Inside a tablet holder, two rods pull a sliding clamp down onto the tablet. Each rod passes through a 5.3 mm hole in the holder's 4 mm end wall and is fixed for good in a 4.9 mm hole, 8.5 mm deep, in the clamp. A compression spring, 8.4 mm outside and 7.2 mm inside, surrounds the rod between the wall's inner face and the rod's far end; it is 72 mm long with the clamp closed. The clamp must stop after 50 mm of travel, before the spring is crushed. Rod and spring go in through an 8.7 mm bore. The spring pulls with about 4 to 9 N, though a user may tug harder; 8,000 rods are needed a year.

The rod has three diameters that only get smaller, which suits cold heading: the shank is extruded, the head upset, and little metal is wasted. The material is 23MnB4, a steel made for it.

The head is 8.4 mm across and 2.5 mm thick. It backs the whole spring and still passes the 8.7 mm bore. Next comes 22 mm at 6.5 mm diameter. This fits inside the spring, and because it can't enter the 5.3 mm hole, it meets the wall after 72 − 22 = 50 mm of travel. So the steel takes a hard tug, and the spring keeps 22 mm of length.

The 5 mm shank is 62 mm long: 50 mm of travel, 4 mm of wall and 8 mm in the clamp. Its last 8 mm are knurled and pressed into the 4.9 mm hole, so no screw or glue is needed. The rod is zinc plated.

The model, in OpenSCAD:

```openscad
// Clamp rod.

$fn = 96;

CLAMP_WALL = 4;
CLAMP_TRAVEL = 50;
ROD_SEAT = 8;

CLAMP_SPRING_FITTED_LENGTH = 72;  // inside the holder
ROD_STEPS = [
    [8.4, 2.5],
    [6.5, CLAMP_SPRING_FITTED_LENGTH - CLAMP_TRAVEL],
    [5, CLAMP_TRAVEL + CLAMP_WALL + ROD_SEAT]
];  // head, stop and shank

head_d = ROD_STEPS[0][0];
head_length = ROD_STEPS[0][1];
stop_d = ROD_STEPS[1][0];
stop_length = ROD_STEPS[1][1];
shank_d = ROD_STEPS[2][0];
shank_length = ROD_STEPS[2][1];

chamfer = 0.4;

// Its tip is knurled, and pressed into the clamp
module clamp_rod() {
    tip_z = stop_length + shank_length;

    rotate_extrude()
        polygon([
            [0, -head_length],
            [head_d / 2 - chamfer, -head_length],
            [head_d / 2, -head_length + chamfer],
            [head_d / 2, 0],
            [stop_d / 2, 0],
            [stop_d / 2, stop_length],
            [shank_d / 2, stop_length],
            [shank_d / 2, tip_z - chamfer],
            [shank_d / 2 - chamfer, tip_z],
            [0, tip_z]
        ]);
}

clamp_rod();
```
